- Push button that locks a robot's removable water tank and frees it at a finger's press.
- Datum: the hinge line, set by two open forks in the tank's lid, 2.9 mm wide and centred 23 mm to each side.
- Robot's deck: underside 1.7 mm above the hinge, 3 mm thick, rear edge 44.8 mm ahead. A notch 12.6 mm wide lies 48.3 to 53.8 mm ahead. The tank leaves rearward.
- Tank lid: 2.8 mm below the hinge.
- Opening in the gloss-black polycarbonate top: 43.7 mm wide, from 22.8 mm ahead back to a round rim of radius 145.8, centred 139.5 ahead. The top lies 4.7 to 6.7 mm above the hinge, and tabs under it shut the forks 1.35 mm above the hinge.
- Spring: 5.4 mm across, 16.5 mm ahead; 1.6 N at rest, 0.74 N/mm.
- Load: the full tank and the dirty-water tank latched to it, about 0.95 kg together, hang on it when the robot is carried on end.
- Wet fingers; 50,000 a year.

The catch lies far ahead of where the finger presses, so the button is a lever: a cap with a long tongue, turning on two 2.6 mm trunnions. Polycarbonate matches the gloss around it and is tough enough for the tongue.

The tongue is 12 mm wide and 1.5 thick, with two ribs that stop under the black top. Its hook stands 2.2 mm into the deck's notch. The tongue's end meets the lid after 2.8 mm, at 3°. The hook's rear face, 48.5 mm from the hinge, has then sunk 2.5 mm and clears the deck by 0.3 mm. A ramp lets it snap in when the tank is pushed home.

A finger 10.5 mm ahead of the hinge needs 1.6 × 16.5/10.5 = 2.5 N to start and about 3.6 N at the end. A dish 0.6 mm deep with two ribs shows where to press.

The cap's walls are 1.8 mm and its top 2.4 mm. The mould parts through the trunnions, so it needs no slides.

CAD program (OpenSCAD, mm):

```openscad
// Tank button, drawn in its place on the robot: the hinge line lies at y = 139.5, z = 91.8, and ahead is toward -y.

$fn = 96;
eps = 0.01;

DRAFT = 0.6;  // degrees, on every moulded wall over 3 mm high
WALL = 3;  // thickness of the robot's deck
THIN = 2;  // thickness of the tank's lid
SEAM = 0.3;

PLATE_R = 145.5;
DECK_Z = 96.5;
SEAM_Y = 95;
BUTTON_TOP = 98.2;
TANK_BUTTON_W = 43;
TANK_BUTTON_Y = 117;
TANK_GRIP_Y = 129;
// the tank's button is a lever, hinged at its rear
TANK_SPRING_Y = 123;
TANK_PIVOT_Y = 139.5;
TANK_PIVOT_D = 2.6;
TANK_HOOK_Y = 86;
BUTTON_TRAVEL = 2.8;
TANK_TOP = 87;

TANK_PIVOT_Z = TANK_TOP + THIN + BUTTON_TRAVEL;
TANK_PIVOT_X = TANK_BUTTON_W / 2 + 1.5;

top = BUTTON_TOP;
foot = TANK_PIVOT_Z;
hook = TANK_HOOK_Y;
under = DECK_Z - WALL - 0.2;

// A convex outline at z0, drawn up to z1 and narrowing by its draft.
module drafted(z0, z1, draft = DRAFT) {
    hull() {
        translate([0, 0, z0])
            linear_extrude(eps) children();
        translate([0, 0, z1 - eps])
            linear_extrude(eps)
                offset(delta = -(z1 - z0) * tan(draft)) children();
    }
}

// A dish with its mouth at z, its sides sloping by the draft.
module dish(length, width, z, depth, draft) {
    hull()
        for (side = [1, -1])
            translate([side * (length - width) / 2, 0, z - depth])
                cylinder(
                    h = depth + eps,
                    r1 = width / 2 - depth * tan(draft),
                    r2 = width / 2 + eps * tan(draft)
                );
}

// The half-round rib that a finger feels on a button.
module grip_rib(z, length, width = 2.4) {
    hull()
        for (side = [1, -1])
            translate([side * (length - width) / 2, 0, z - 0.4])
                sphere(d = width);
}

module tank_button_plan(grow) {
    x = TANK_BUTTON_W / 2 + grow;
    intersection() {
        hull() {
            for (side = [1, -1])
                translate([side * (TANK_BUTTON_W / 2 - 10), TANK_BUTTON_Y + 10])
                    circle(10 + grow);
            translate([-x, 150])
                square([2 * x, 10]);
        }
        circle(PLATE_R - SEAM + grow, $fn = 720);
    }
}

module cap() {
    difference() {
        drafted(foot, top) tank_button_plan(0);
        drafted(foot - eps, top - 2.4) tank_button_plan(-1.8);
        translate([0, TANK_GRIP_Y, 0])
            dish(35, 19, top, 0.6, 60);
    }
    for (y = [-3.2, 3.2])
        translate([0, TANK_GRIP_Y + y, 0])
            grip_rib(top - 0.6, 23);
}

module trunnions() {
    for (side = [0, 1])
        mirror([side, 0, 0])
            translate([TANK_PIVOT_X - 3, TANK_PIVOT_Y, foot])
                rotate([0, 90, 0])
                    cylinder(h = 3 + 1.2, d = TANK_PIVOT_D);
}

module spring_peg() {
    translate([0, TANK_SPRING_Y, top - 3.6])
        cylinder(h = 1.2 + eps, r = 2);
}

module tongue() {
    translate([-6, hook, foot])
        cube([12, TANK_BUTTON_Y + 1 - hook, under - foot]);

    for (x = [5.1, -5.1])
        drafted(under - eps, DECK_Z, 1)
            translate([x - 0.7, SEAM_Y + 0.6])
                square([1.4, TANK_BUTTON_Y + 1 - SEAM_Y - 0.6]);

    translate([-5.8, 0, 0])
        rotate([90, 0, 90])
            linear_extrude(2 * 5.8)
                polygon([
                    [hook, under - eps],
                    [hook + 5, under - eps],
                    [hook + 5, under + 2.4],
                    [hook + 3.8, under + 2.4],
                    [hook, under]
                ]);
}

// trunnions, spring peg, and the ribbed tongue with its ramped hook; the ribs stop under the black top
union() {
    cap();
    trunnions();
    spring_peg();
    tongue();
}
```
